Three joints of a small robot arm use this bracket, 900 a year. It fixes a servo inside a link and carries the joint's idle-side axle. Take the joint's axis as y, with x along the link and the origin midway between the link's walls. The servo body fills x -10.1 to 30.3, y -18.5 to 19 and z ±10, and drops in from +z. Its lugs seat at y = 9, with M3 screws at x = -14.65 and 34.85, z = ±5. The link's walls begin at x = 15. M3 bolts at x = 21, z = ±7 clamp the bracket to one wall's face at y = 26 and, at y = -24, to a 2 mm packer on the other wall. The driven fork's cheeks, 12.5 in radius, turn just inside y = ±28. Its 3 mm bearing ends at y = -24.9 and needs an M3 axle on the axis. A pin through the cheek, 7 mm from the axis, must find the joint's zero. Torque reaches 1.76 N m; free holes for attachments are welcome.

Everything the bracket touches lies in planes square to the axis, so it can be one folded piece: a floor with upright tabs. I use 2 mm 5052 aluminium, laser-cut, with the lug tabs folded first. The lower bolt hole in the front tab and in the back wall ends only 0.8 mm from its bend, so folding would pull it oval if it were laser-cut to size. I have these two cut at 2 mm and drilled out to 3.4 mm after folding. The drill takes 0.7 mm off all round, and with it whatever the bend has pulled; the price is 1800 holes to drill a year. The model shows the finished holes.

The floor runs 1.5 mm under the servo. The back wall stands at y = -24 to -22, which leaves 3.5 mm to the servo's floor for the end of the axle screw. A 4.2 mm hole on the axis takes a clinched M3 standoff that seats the bearing's inner ring, and a 3 mm hole 7 mm above it takes the zero pin. Two tabs at y = 7 to 9 carry the servo's lugs. The front tab starts 15 mm from the axis, clear of the turning cheek, and reaches out to the link's wall.

The front tab hangs on a strip of floor 13.5 mm wide, which twists more easily than the wide floor behind the lugs, so the back wall's pair of bolts takes more than half the torque. Even all of it, on bolts 14 mm apart, is 1760 / 14 = 126 N a bolt. On a 3 mm bolt in 2 mm sheet that presses with 126 / (3 x 2) = 21 N/mm², which is little for 5052. The floor has free 3, 4 and 8 mm holes for attachments.

The model, in CadQuery:

```python
"""Servo bracket."""

import math
import cadquery as cq

SHEET = 2  # thickness
BEND_R = 2
BEND = BEND_R + SHEET  # outside radius
M3_CLEAR = 3.4
SPARE_HOLE, SPARE_SMALL = 4, 3  # free holes for attachments
SERVO_L = 40.4
SERVO_W = 20
SERVO_NOSE = 10.1  # axis to the nearer end
SERVO_MID = SERVO_L / 2 - SERVO_NOSE
LUG_PITCH = 49.5
LUG_ACROSS = 10
LUG_NEAR, LUG_FAR = SERVO_MID - LUG_PITCH / 2, SERVO_MID + LUG_PITCH / 2
LUG_HOLES = [(-x, s * LUG_ACROSS / 2) for x in (LUG_NEAR, LUG_FAR) for s in (-1, 1)]
HORN_PCD = 14
HORN_FACE = 17
HORN_EYE = 8  # middle hole of the horn pattern
LINK_W = 56
INNER = LINK_W / 2 - SHEET
END_IN = 15
BOLT_X, BOLT_Z = 21, 7  # bracket to channel wall
BRACKET_Z, BRACKET_TOP = 13.5, 11.5
BRACKET_BACK = SHEET - INNER  # a packer fills the gap to the channel wall
LUG_Y = INNER - HORN_FACE
BACK_FROM, BACK_TO, LUG_TAB_W = -10.5, 30.7, 8.5
FRONT_TO, FRONT_TOP, SLIT = 28.5, 10.5, 2
BRACKET_EYES = [(0, -1), (BOLT_X, -1), (BOLT_X / 2, -11)]
AXLE_D = 4.2
INDEX_D = 3  # a pin through a free hole of the cheek finds this hole in the bracket and sets the joint's zero

floor, fold = -BRACKET_Z, BEND - BRACKET_Z
back, lugs, front = BRACKET_BACK + BEND, LUG_Y - BEND, INNER - BEND
left, right = BACK_FROM - LUG_TAB_W, BACK_TO + LUG_TAB_W


def flange(start, end, y, side, top, corner):
    """A bend up from the floor's edge at y, toward side (-1 or 1), and the wall above it."""
    mid = math.sqrt(0.5)
    outside, inside = y + side * BEND, y + side * BEND_R
    return (
        cq.Workplane("YZ", origin=(start, 0, 0))
        .moveTo(y, fold - BEND)
        .threePointArc((y + side * BEND * mid, fold - BEND * mid), (outside, fold))
        .lineTo(outside, top)
        .lineTo(inside, top)
        .lineTo(inside, fold)
        .threePointArc((y + side * BEND_R * mid, fold - BEND_R * mid), (y, fold - BEND_R))
        .close()
        .extrude(end - start)
        .edges("|Y and >Z")
        .fillet(corner)
    )


def wall_holes(d, *centres):
    """Drills along y through all the walls, at x-z centres."""
    return cq.Workplane("XZ", origin=(0, INNER, 0)).pushPoints(centres).circle(d / 2).extrude(2 * INNER)


horn_holes = [
    (x + dx * HORN_PCD / 2, y + dy * HORN_PCD / 2)
    for x, y in BRACKET_EYES
    for dx, dy in ((1, 0), (0, 1), (-1, 0), (0, -1))
]

bracket = (
    cq.Workplane("XY", origin=(0, 0, floor))
    .polyline([
        (left, back), (right, back), (right, lugs), (BACK_TO, lugs),
        (BACK_TO, lugs - SLIT), (FRONT_TO, lugs - SLIT), (FRONT_TO, front), (END_IN, front),
        (END_IN, LUG_Y + 1), (BACK_FROM + SLIT, LUG_Y + 1), (BACK_FROM + SLIT, lugs - SLIT),
        (BACK_FROM, lugs - SLIT), (BACK_FROM, lugs), (left, lugs),
    ])
    .close()
    .extrude(SHEET)
    .edges("|Z and <Y")
    .fillet(2)
    .edges(cq.selectors.NearestToPointSelector((BACK_FROM + SLIT, LUG_Y + 1, floor + SHEET / 2)))
    .fillet(2)
    .pushPoints(BRACKET_EYES)
    .circle(HORN_EYE / 2)
    .cutBlind(SHEET)
    .pushPoints(horn_holes)
    .circle(SPARE_SMALL / 2)
    .cutBlind(SHEET)
    .pushPoints([(x, y) for x in (LUG_NEAR, LUG_FAR) for y in (-3, -13)])
    .circle(SPARE_HOLE / 2)
    .cutBlind(SHEET)
)

bracket = bracket.union(flange(BACK_FROM, BACK_TO, back, -1, BRACKET_TOP, 4))  # carries the idler's axle
for x in (left, BACK_TO):
    bracket = bracket.union(flange(x, x + LUG_TAB_W, lugs, 1, SERVO_W / 2, 2.5))
bracket = bracket.union(flange(END_IN, FRONT_TO, front, 1, FRONT_TOP, 3))

bracket = (
    bracket
    .cut(wall_holes(AXLE_D, (0, 0)))
    .cut(wall_holes(INDEX_D, (0, HORN_PCD / 2)))
    .cut(wall_holes(M3_CLEAR, *[(-a, b) for a, b in LUG_HOLES]))
    .cut(wall_holes(M3_CLEAR, (BOLT_X, -BOLT_Z), (BOLT_X, BOLT_Z)))  # finished size; the lower ones are laser-cut at 2 mm and drilled out after folding
)

result = bracket
```
